The body tube of a press has an open notch through which a load cell's cable post stands out. This piece fills the gap round the post. Datum: the drive case's face, which closes the notch's rear end; heights are from the tube's axis.

- Notch: 25 wide, 41 long, with 4 mm radii at its far corners; the wall lies between heights 45 and 57.
- Post: a neck 21 wide from 2 to 29, between heights 42 and 50, with a wider head above.
- A bearing holder below, at height 44, must not be touched, and no thrust may pass from post to tube.
- Each stroke moves 0.2 litres of air in or out here, in about 2.5 seconds.
- Grit must stay out.
- 300 units a year.

Air has to pass and grit must not, so this is a filter more than a seal: open-cell polyester foam, 80 pores an inch, cut from sheet. Foam is also soft enough to carry no thrust that the gauges would notice.

It is 5 thick and fits the post's neck from height 45 to 50, which keeps it 1 mm above the bearing holder.

The outline is 1 mm larger than the notch on every side, 43 by 27, with radii of 5 at the far corners to match. The opening is the neck's own size. Beside and behind the post the webs are thus 3 wide in a gap of 2, squeezed by a third, and hold themselves against the walls. Ahead of the post 13 mm fill a gap of 12; most of the air passes there. It is glued round the neck, so it goes in with the post.

The part in FreeCAD (millimetres):

```python
"""Notch gasket. Open-cell filter foam round the post's neck. It keeps grit out of the tube, and lets it breathe the 0.2 litres of each stroke.

X = 0 on the drive case's face; Z = 0 on the gasket's underside, 45 above the tube's axis.
"""

import FreeCAD as App
import Part
from FreeCAD import Vector

NOTCH_W = 25
NOTCH_L = 41
NOTCH_R = 4
OUTLET_END_X = 31
POST_R = 1
GASKET_T = 5
GASKET_GAP = 2
GASKET_NIP = 1


def upright_edges(shape):
    return [e for e in shape.Edges if abs(e.CenterOfMass.z - GASKET_T / 2) < 1e-3]


def post_neck():
    length = OUTLET_END_X - 2 * GASKET_GAP
    width = NOTCH_W - 2 * GASKET_GAP
    neck = Part.makeBox(length, width, GASKET_T, Vector(GASKET_GAP, -width / 2, 0))
    return neck.makeFillet(POST_R, upright_edges(neck))


length = NOTCH_L + 2 * GASKET_NIP
width = NOTCH_W + 2 * GASKET_NIP
gasket = Part.makeBox(length, width, GASKET_T, Vector(-GASKET_NIP, -width / 2, 0))
gasket = gasket.makeFillet(
    NOTCH_R + GASKET_NIP,
    [e for e in upright_edges(gasket) if e.CenterOfMass.x > NOTCH_L],
)
gasket = gasket.makeFillet(
    GASKET_NIP,
    [e for e in upright_edges(gasket) if e.CenterOfMass.x < 0],
)
gasket = gasket.cut(post_neck())

result = gasket
Part.show(result)
```
